A live steel clamp hooks over a busbar and comes close to the next bar above, which is another phase at 600 V. This part insulates the clamp's upper end. Datum: bar's middle height, bar's front face, clamp's centre plane.

- Clamp 26 mm wide, its top at 26 mm, reaching from 21 mm in front of the datum face to 23.5 mm behind; top rear corner rounded to 5 mm.
- It has two grooves, 0.8 mm deep: across the top, 5 mm from the front, and across the back at height 19.
- Next bar's lower edge at 45 mm. Keep 25.4 mm of air from bare clamp to that bar and to what it carries: at one clamp of the three, a live copper foot and steel plate, which reach 8 mm in front of the datum face and down to about 45 mm.
- The bar's top edge, at 15 mm, must stay free.
- To be mounted, clamp and insulation pass between the bars: nothing above 31 mm.
- Between the bars runs a plastic rib of the holder, 3.4 mm thick, its underside at 28.3 mm. It reaches from in front of the clamp back to the datum face.
- A copper strip lies 15.5 mm to one side.
- Must not come off in handling. 12,000 a year.

A loose cap could be lost, and then the air gap is only 19 mm. So I mould it straight onto the finished clamp, in flame-retardant glass-filled PA6. The plastic fills both grooves and keys itself there; no glue or clip is needed.

The wall is about 1.5 mm. That puts the top at 27.5 mm, which still passes between the bars and lies 0.8 mm under the holder's rib, and the sides 14.6 mm from the centre plane, clear of the copper strip.

The skirt comes down to 16.5 mm, just above the bar's edge. From there to the next bar is 28.5 mm. The front 2 mm of the clamp stays bare; its distance to the next bar, 19 mm up and about 19 mm back, is nearly 27 mm. Where that bar carries a steel plate, the plate is nearer: 19.5 mm up and 11 mm back, only 22 mm in a straight line. There the holder's rib stands between, and the way round its rear edge is 19 + 3 + 13.5 mm, about 35 mm, so the 25.4 mm is kept only with that rib in place. The sides have 1 degree of draft, and the rear corner follows the clamp's rounding with a 6.5 mm radius.

The model, in CadQuery:

```python
"""Clamp cap. Insulates the clamp's back from the next bar.

y points to the rear, and the bar's front face is at y = 127; z = 0 is the bar's middle height.
"""

import cadquery as cq

BAR_Y = 127
BAR_HALF = 15
BAR_GAP = 11.5
TRACK_T = 5
FOOT_Y = BAR_Y - TRACK_T
CLAMP_W = 26
CLAMP_ARM = 9
CLAMP_HIGH = 26
HOOK = 12
DISC_H = 2
CAP_T = 1.5
CAP_LOW = 16.5
THRUST_T = 3
THRUST_Y = FOOT_Y - THRUST_T
THROAT = THRUST_Y - 2 * DISC_H
CLAMP_FRONT, CLAMP_BACK = THROAT - CLAMP_ARM, BAR_Y + BAR_GAP + HOOK

# the clamp's back, above the bar
clamp = (
    cq.Workplane("YZ")
    .moveTo(CLAMP_FRONT, BAR_HALF)
    .lineTo(CLAMP_BACK, BAR_HALF)
    .lineTo(CLAMP_BACK, CLAMP_HIGH - 5)
    .tangentArcPoint((CLAMP_BACK - 5, CLAMP_HIGH), relative=False)
    .lineTo(CLAMP_FRONT, CLAMP_HIGH)
    .close()
    .extrude(CLAMP_W / 2, both=True)
)
# grooves that key the cap
grooves = (
    cq.Workplane("YZ")
    .pushPoints([(CLAMP_FRONT + 5, CLAMP_HIGH + 0.4), (CLAMP_BACK + 0.4, CAP_LOW + 2.5)])
    .circle(1.2)
    .extrude(CLAMP_W / 2, both=True)
)
clamp = clamp.cut(grooves)

cap_front, cap_back = CLAMP_FRONT + 2, CLAMP_BACK + CAP_T + 0.1
cap = (
    cq.Workplane("XY", origin=(0, (cap_front + cap_back) / 2, CAP_LOW))
    .rect(CLAMP_W + 2 * (CAP_T + 0.1), cap_back - cap_front)
    .extrude(CLAMP_HIGH + CAP_T - CAP_LOW, taper=1)
    .faces(">Z")
    .edges(">Y")
    .fillet(5 + CAP_T)
    .cut(clamp)
)

result = cap
```
